- Holds an optical read head above a steel tape, at the end of a moving carriage.
- Datum: the carriage's end face, over the tape's middle; heights from the head's top face.
- Read head: 20 along travel, 12 wide, 8 high, reaching 15 mm out from the end face. Two M2 threads 4 deep in its top, 9 mm out and 4 mm each side of the middle. Its 2.3 mm lead, plug already on, rises 11.5 mm out.
- Carriage end face: from 19.3 to 35.3 mm up, with M3 threads 27.6 mm up, 5.5 mm each side. The lead enters a channel whose floor is 30.6 mm up.
- The head must be set to a 0.8 mm gap in place, and lie parallel to the tape.
- Room when the carriage hits its stop: 20 mm wide, 16 mm out.
- Shock: 200 m/s² on a 7 g head.
- 40 a year.

Shock on the head is only 0.007 x 200 = 1.4 N, so setting and access decide the shape. It is an angle milled from 6061: a 2 mm foot on the head and a 5 mm wall against the carriage, 18 mm wide and 15 mm deep. That leaves 1 mm free on each side and at the end.

The wall's holes are 3.8 mm for M3 screws. The head can therefore rest on a 0.8 mm feeler and be tightened there, with 0.4 mm of play each way. A ridge 1.5 mm deep along one side of the foot gives the head an edge to lie against, so it goes on parallel.

A slot 3.6 mm wide, open at the outer end, lets the lead be laid in with its plug on. The wall stops level with the channel floor, 30.6 mm up, and the lead crosses it without a step.

The model, in CadQuery:

```python
"""X head spacer. Holds the read head on the carriage's end, where it is set on a feeler within the play of its screws"""

import cadquery as cq

CLEAR = {2: 2.4, 2.5: 2.9, 3: 3.4, 4: 4.5, 5: 5.5, 6: 6.6}  # ISO 273
seat, lip, lip_gap, web = 20, 66, 2, 5.5
roof = lip - lip_gap  # top of the carriage
ceiling = roof - web  # underside of the webs that pass through the side seals
channel = ceiling + 0.8  # floor of the lead channels
SCALE_T = 0.2
SCALE_SINK = 0.3
READ_GAP = 0.8
READER, READER_OUT, READER_BOLT, READER_LEAD_X = (20, 12, 8), 15, (-9, 4), -11.5  # from the carriage's end
HOLDER_W, HOLDER_FOOT, HOLDER_WALL, HOLDER_EDGE, HOLDER_BOLTS, HOLDER_HOLE, HOLDER_SLOT = 18, 2, 5, 1.5, 11, 3.8, 3.6

reader_top = seat - SCALE_SINK + SCALE_T + READ_GAP + READER[2]
high = channel - reader_top
bolt_z = high - 3
edge_w = (HOLDER_W - READER[1]) / 2

foot = cq.Workplane(origin=(-READER_OUT, 0, 0)).box(
    READER_OUT, HOLDER_W, HOLDER_FOOT, centered=(False, True, False)
)
wall = cq.Workplane(origin=(-HOLDER_WALL, 0, 0)).box(
    HOLDER_WALL, HOLDER_W, high, centered=(False, True, False)
)
# the head's side lies against this edge
edge = cq.Workplane(origin=(-READER_OUT, -HOLDER_W / 2, -HOLDER_EDGE)).box(
    READER_OUT, edge_w, HOLDER_EDGE, centered=False
)

reader_holes = (
    cq.Workplane("XY")
    .pushPoints([(READER_BOLT[0], side * READER_BOLT[1]) for side in (-1, 1)])
    .circle(CLEAR[2] / 2)
    .extrude(HOLDER_FOOT)
)
holder_holes = (
    cq.Workplane("YZ")
    .pushPoints([(side * HOLDER_BOLTS / 2, bolt_z) for side in (-1, 1)])
    .circle(HOLDER_HOLE / 2)
    .extrude(-HOLDER_WALL)
)
# the lead is laid in from the end, with its plug on
lead_slot = (
    cq.Workplane("XY")
    .center(-READER_OUT, 0)
    .slot2D(2 * (READER_OUT + READER_LEAD_X) + HOLDER_SLOT, HOLDER_SLOT)
    .extrude(HOLDER_FOOT)
)

spacer = foot.union(wall).union(edge).cut(reader_holes).cut(holder_holes).cut(lead_slot)

result = spacer
```
